- Job: upright beside the opening of a battery bay; battery and door are held to it.
- Datum: the opening's side edge and the top of the bay floor.
- Height from there to the deck: 188 mm.
- A 10 mm bay wall ends behind it, its inner face in line with the opening's edge.
- The battery's ear reaches 57 mm from the edge. M6 spacer bolts pass through it, 40 mm from the edge and 70 and 158 mm up, with studs 10 mm long.
- The door's edge lies 70 mm from the opening and must cover the part.
- The 45 kg battery stands on the floor; sideways braking adds about 42 N with the full 40 t aboard (0.93 m/s²), but up to about 260 N when the vehicle is empty: its brakes then outdo the wheels' grip, which at 0.7, with 20 of the 24 wheels braked, gives 5.7 m/s².
- Both sides of the opening need one.
- 96 a year.

With only about 260 N to hold, shared by four bolts, stiffness for welding and depth for threads matter more than strength. A flat strip of S355, 65 x 188 x 10 mm, backs the whole ear and stays 5 mm inside the door's edge.

The 3 mm or so that an ear takes up leaves less than the stud's 10 mm in the plate, so the M6 threads can go right through it without a nut behind.

The strip is laser-cut, but its two holes are drilled and tapped only after welding. Weld shrinkage would otherwise shift the patterns on the two sides of the opening apart, and the battery's ears have to fit both.

The holes go right through, so the same part turned over serves the other side.

The part in CadQuery (millimetres):

```python
"""Jamb, drawn lying flat: y is the height above the bay floor, and the opening's edge lies at x = -32.5."""

import cadquery as cq

DECK_H = 250
DECK_T = 20
UNDER = DECK_H - DECK_T
PLATE_T = 10
CLEARANCE = 30
FLOOR_T = 12
FLOOR_Z = CLEARANCE + FLOOR_T
WEB_H = UNDER - FLOOR_Z
BAY_W = 350
JAMB_W = 65
DOOR_SCREWS = [(x, z) for x in (-215, 215) for z in (112, 200)]
JAMB_HOLES = [(x - (BAY_W + JAMB_W) / 2, z - FLOOR_Z) for x, z in DOOR_SCREWS if x > 0]

jamb = (
    cq.Workplane("XY")
    .box(JAMB_W, WEB_H, PLATE_T, centered=(True, False, True))
    .faces(">Z")
    .workplane(origin=(0, 0, 0))
    .pushPoints(JAMB_HOLES)
    .hole(6)
)

result = jamb
```
